A crane lifts a transformer of up to 4000 kg by four points on its two upper clamps, each taken by a 4.75 t shackle. Each point stands on the flat top of a clamp, in line with the clamp's 8 mm upright web. The core's yoke runs alongside and rises 15 mm above this seat, and the shackle must hang clear over it. With a factor of 1.5 and slings leaning 30°, a point sees 17 kN: 14.7 kN upward, 8.0 kN along the clamp and 2.9 kN across it toward the yoke. The works needs 1200 a year.

A sling that leans both along and across the clamp pulls and bends the lug at once, so the foot decides its size. The lug is laser-cut from 12 mm S235 plate, tumbled, welded over the clamp's web and painted.

The 28 mm eye sits 45 mm above the clamp, which is 30 mm above the yoke's top, to keep the shackle off the core. The head has a 32 mm radius, leaving 18 mm of plate on each side of the hole: 17,000/(36 x 12) = 39 MPa.

The foot widens to 90 mm. With the pull taken at the top of the eye, 59 mm up, the stresses there are:
- upward pull: 14,700/(90 x 12) = 14 MPa
- lean along the clamp: 8000 x 59/16,200 = 29 MPa
- lean across it: 2900 x 59/2160 = 79 MPa

Together they make about 122 MPa, roughly half the yield of S235.

The part in build123d (millimetres):

```python
"""Lifting lug, lying flat. The origin is the centre of the eye, and the foot stands on the clamp's top at y = -45.
The face z = 0 looks toward the yoke, flush with the back of the clamp's web."""

from build123d import *

LIFT_W = 90
LIFT_T = 12
LIFT_EYE_Z = 45
LIFT_R = 32
LIFT_HOLE = 28
foot = LIFT_W
eye_height = LIFT_EYE_Z
radius = LIFT_R
hole = LIFT_HOLE
thickness = LIFT_T

with BuildPart() as plate:
    with BuildSketch():
        with BuildLine():
            Polyline((-radius, 0), (-foot / 2, -eye_height), (foot / 2, -eye_height), (radius, 0))
            CenterArc((0, 0), radius, 0, 180)
        make_face()
        Circle(hole / 2, mode=Mode.SUBTRACT)
    extrude(amount=thickness)

result = plate.part
```
